Inside a telescopic boom, a chain wheel turns on this pin at the end of a cylinder.

Neighbours, measured from the wheel's middle along the pin:
- the wheel is 110 mm wide and has graphite-plugged bronze bushes of 60 mm bore;
- two fork cheeks, each 12 mm thick, have their inner faces at 56 mm and reamed 60 mm bores;
- a keeper plate, 8 mm thick, is screwed flat on one cheek's outer face. Its straight edge lies 24.2 mm from the pin's axis and must stop the pin from sliding and turning;
- the boom's walls are at 90 mm on both sides.

The chains load the wheel with up to 152 kN. Nobody can reach the place with a grease gun, and the pin must still come out after years in damp grit. Yearly need: 120.

The load is high for the space and the bushes run on the pin's surface, so it is 42CrMo4, turned, induction-hardened and ground. At 59.92 mm it slips through the reamed bores.

In double shear it sees 152,000 / (2 × 2,820) = 27 N/mm². Between the cheeks it bends with about 2.6 kN m, which gives 124 N/mm². The diameter is therefore safe.

The pin is 152.5 mm long. One end is flush with its cheek. The other stands out 16.5 mm, which keeps it 5.5 mm off the boom's wall. In that end a flat-bottomed slot, 6 mm deep and 9 mm wide, takes the keeper's edge and so locks both sliding and turning. The slot lies outside the cheek but for 0.5 mm, so it hardly weakens the loaded length.

Both ends have 2 mm chamfers for driving in and out. The bushes carry their own lubricant, so there is no grease hole.

The model, in FreeCAD:

```python
"""Sheave pin."""

import FreeCAD as App
import Part
from FreeCAD import Vector

MEDIUM = 60
PIN_PLAY = 0.08
PIN_NOSE = 8
PIN_LEAD = 2
SLOT_PLAY = 0.5
KEEPER_T, KEEPER_SLOT = 8, 6  # axle holders after DIN 15058: each stands in a slot of its pin, and keeps it from turning
FORK_T = 12
SHEAVE_W = 110
WHEEL_PLAY = 2

d, grip = MEDIUM, SHEAVE_W + WHEEL_PLAY + 2 * FORK_T


def pin_blank():
    """The turned pin; z = 0 is the face of the fork that carries the keeper."""
    r, nose = (d - PIN_PLAY) / 2, KEEPER_T + SLOT_PLAY + PIN_NOSE
    blank = Part.makeCylinder(r, grip + nose, Vector(0, 0, -grip))
    rims = [e for e in blank.Edges if isinstance(e.Curve, Part.Circle)]
    return blank.makeChamfer(PIN_LEAD, rims)


def keeper_slot():
    """The y of the floor of a pin's slot, and the z of its two walls."""
    return d / 2 - KEEPER_SLOT, -SLOT_PLAY, KEEPER_T + SLOT_PLAY


floor, low, high = keeper_slot()
slot = Part.makeBox(2 * d, d, high - low, Vector(-d, floor, low))
floor_edges = [e for e in slot.Edges
               if abs(e.CenterOfMass.y - floor) < 0.001 and abs(e.CenterOfMass.x) < 0.001]
slot = slot.makeFillet(SLOT_PLAY, floor_edges)

pin = pin_blank().cut(slot)

result = pin
Part.show(result)
```
